- Operator panel in the front of a mobile robot, looked at from above by a standing person.
- It closes a recess 276 mm wide between two upright cheeks that lean back 13°. Measured up the slope from its lower edge, it may be up to 210 mm high. That edge stands on the level roof of a slot below, of 1.5 mm steel sheet.
- Datum: middle of the lower edge.
- It holds a 7-inch touch screen: front frame 168 × 104 mm, body 157 × 93 mm, clamped from behind by a frame of 174 × 110 mm. The clamp suits sheet of 1 to 3 mm.
- It also holds an emergency stop, a pause button, a start button and a key switch. All are 22 mm units for 22.3 mm holes, with heads up to 30 mm across and rear blocks 30 wide × 36 high.
- Load: hands on the buttons. Indoors.
- 60 needed a year.

Screen above, controls below: a hand on the stop button then does not cover the display. The panel is a flat rectangle, 276 × 209.5 mm, since the cheeks already give it its lean. It is laser cut from 1.5 mm DC01, which the screen's clamp and the button rings both accept, then welded to the cheeks and to the slot's roof. They hold it along both sides and the lower edge, close under the buttons, against a hand's push.

The cutout of 158 × 94 mm leaves half a millimetre round the screen's body, and the front frame covers its edge by 5 mm. It is centred 136 mm up. The clamp behind then ends at 81 mm.

The four holes stand in one row, 56 mm up. Their rear blocks end at 74 mm, 7 mm below the clamp. At 48 mm pitch the blocks have 18 mm between them, room for fingers and wires, and the stop button's head stays clear of its neighbour.

The part in build123d (millimetres):

```python
"""Screen panel."""

import math
from build123d import *

def sin(degrees):
    return math.sin(math.radians(degrees))


def cos(degrees):
    return math.cos(math.radians(degrees))


DECK_UNDER = 548
SKIN = 1.5
SLOT_HIGH = 342
RECESS_W = 276
RECESS_LEAN = 13
SCREEN_CUTOUT = (158, 94)
SCREEN_UP = 136
BUTTON_X, BUTTON_UP, BUTTON_HOLE = (-72, -24, 24, 72), 56, 22.3  # IEC 60947-5-1, 22 mm


def make_plate(outline, thickness, taps=()):
    """A flat piece on z = 0, with its tapped holes."""
    with BuildPart() as plate:
        extrude(outline, thickness)
        for d, points in taps:
            with Locations(*points):
                Hole(d / 2)
    return plate.part


def holes_at(points, d):
    with BuildSketch() as holes:
        with Locations(*points):
            Circle(d / 2)
    return holes.sketch


PANEL_LOW = SLOT_HIGH + SKIN + SKIN * sin(RECESS_LEAN)
PANEL_H = (DECK_UNDER - PANEL_LOW) / cos(RECESS_LEAN)

with BuildSketch() as outline:
    Rectangle(RECESS_W, PANEL_H, align=(Align.CENTER, Align.MIN))
    with Locations((0, SCREEN_UP)):
        RectangleRounded(*SCREEN_CUTOUT, 1, mode=Mode.SUBTRACT)
    add(holes_at([(x, BUTTON_UP) for x in BUTTON_X], BUTTON_HOLE), mode=Mode.SUBTRACT)

result = make_plate(outline.sketch, SKIN)
```
